- Closes the rear of a frameless motor inside a dry, sealed joint drive, and carries what sits behind it.
- Datum: end face of the motor's ring, z = 0, positive away from the motor. The ring's bore is 68 mm, its end face 84 mm across.
- Rotor bearing: 21 mm outside, 5 wide, from z = -3.2 to 1.8. The windings end at z = -2.5 and leave a 42 mm bore.
- Twelve M4 tie screws on a 75 mm circle, every 22.5° except at 0, 90, 180 and 270°. Sensor wires pass at 90° on that circle.
- Brake: 56 mm across, 1.32 N m, held by three M3 studs on a 50 mm circle at 90, 210 and 330°.
- Motor leads of 3 and 2 mm come out side by side at 0°, 31 mm from the axis.
- 32 a year.

The rotor runs in a narrow air gap, so its rear bearing must be true to the stator's bore. I turn the 68 mm pilot and the 21 mm bearing seat in one holding. A short 28 mm boss carries the seat forward into the windings' bore, which saves length, and a 1 mm lip behind the bearing keeps it in.

The flange is only 3 mm thick. The tie screws' heads press it straight on to the ring's end face, so it is squeezed and not bent. Inside the pilot the plate is 5 mm thick, which gives the M3 studs their thread. The brake's reaction is small: 1.32 N m at 25 mm radius is 18 N on each stud.

The leads lie in a 10 mm slot that is open at the rim, so they needn't be threaded through. It ends 28.5 mm from the axis, just outside the brake. A thirteenth 4.5 mm hole passes the sensor wires.

The model, in CadQuery:

```python
"""Motor end plate. Carries the rotor's rear bearing, the brake and the board. The motor's leads lie in its open slot.
The end face of the motor's ring, z = 0 in the brief, is at z = 129 here."""

import math
import cadquery as cq

TIE_PCD = 75
SPLINE_HOLES = 16
WIRE_ANGLE = 90
PILOT_PLAY = 0.04
RING_TO = 129
MOTOR_D = 68
MOTOR_TO = 127
ROTOR_BEARING_D = 21
ROTOR_BEARING_W = 5
ROTOR_PLAY = 0.2
PLATE_D, PLATE_TO, PLATE_BOSS_D, LEAD_SLOT = 84, 132, 28, 10
BRAKE_D = 56
SPACER_PCD = 50
CLEAR = {3: 3.4, 4: 4.5, 5: 5.5, 6: 6.6, 8: 9}
LEAD_IN = 0.5


def polar(r, angle, about=(0, 0)):
    return (about[0] + r * math.cos(math.radians(angle)), about[1] + r * math.sin(math.radians(angle)))


def spaced(r, count, start=0):
    return [polar(r, start + 360 * k / count) for k in range(count)]


TIES, WIRE_HOLE = [p for k, p in enumerate(spaced(TIE_PCD / 2, SPLINE_HOLES)) if k % 4], polar(TIE_PCD / 2, WIRE_ANGLE)
SPACERS = spaced(SPACER_PCD / 2, 3, 90)
BEARING_LIP_R = ROTOR_BEARING_D / 2 - 1.5
PLATE_FROM = PLATE_TO - 1 - ROTOR_PLAY - ROTOR_BEARING_W - 0.3
PLATE_PILOT_R = (MOTOR_D - PILOT_PLAY) / 2
LEAD_WAY = [(PLATE_D / 2 + LEAD_SLOT, 0), ((BRAKE_D + LEAD_SLOT + 1) / 2, 0)]

# Plate, pilot and bearing boss, from the top down
body = (
    cq.Workplane("XY", origin=(0, 0, RING_TO))
    .circle(PLATE_D / 2)
    .extrude(PLATE_TO - RING_TO)
    .faces(">Z").edges().chamfer(LEAD_IN)
    .faces("<Z").workplane(origin=(0, 0, RING_TO))
    .circle(PLATE_PILOT_R)
    .extrude(RING_TO - MOTOR_TO)
    .faces("<Z").edges().chamfer(LEAD_IN)
    .faces("<Z").workplane(origin=(0, 0, MOTOR_TO))
    .circle(PLATE_BOSS_D / 2)
    .extrude(MOTOR_TO - PLATE_FROM)
)

# Bearing seat, with its lip at the top
body = (
    body.faces("<Z").workplane(origin=(0, 0, PLATE_FROM))
    .cboreHole(2 * BEARING_LIP_R, ROTOR_BEARING_D, PLATE_TO - 1 - PLATE_FROM)
    .faces("<Z").edges(cq.selectors.RadiusNthSelector(0)).chamfer(LEAD_IN)
)

# Screw holes, wire hole and the open slot for the leads
result = (
    body.faces(">Z").workplane(origin=(0, 0, PLATE_TO))
    .pushPoints([*TIES, WIRE_HOLE])
    .hole(CLEAR[4])
    .pushPoints(SPACERS)
    .hole(3)
    .pushPoints([((LEAD_WAY[0][0] + LEAD_WAY[1][0]) / 2, 0)])
    .slot2D(LEAD_WAY[0][0] - LEAD_WAY[1][0] + LEAD_SLOT, LEAD_SLOT)
    .cutThruAll()
)
```
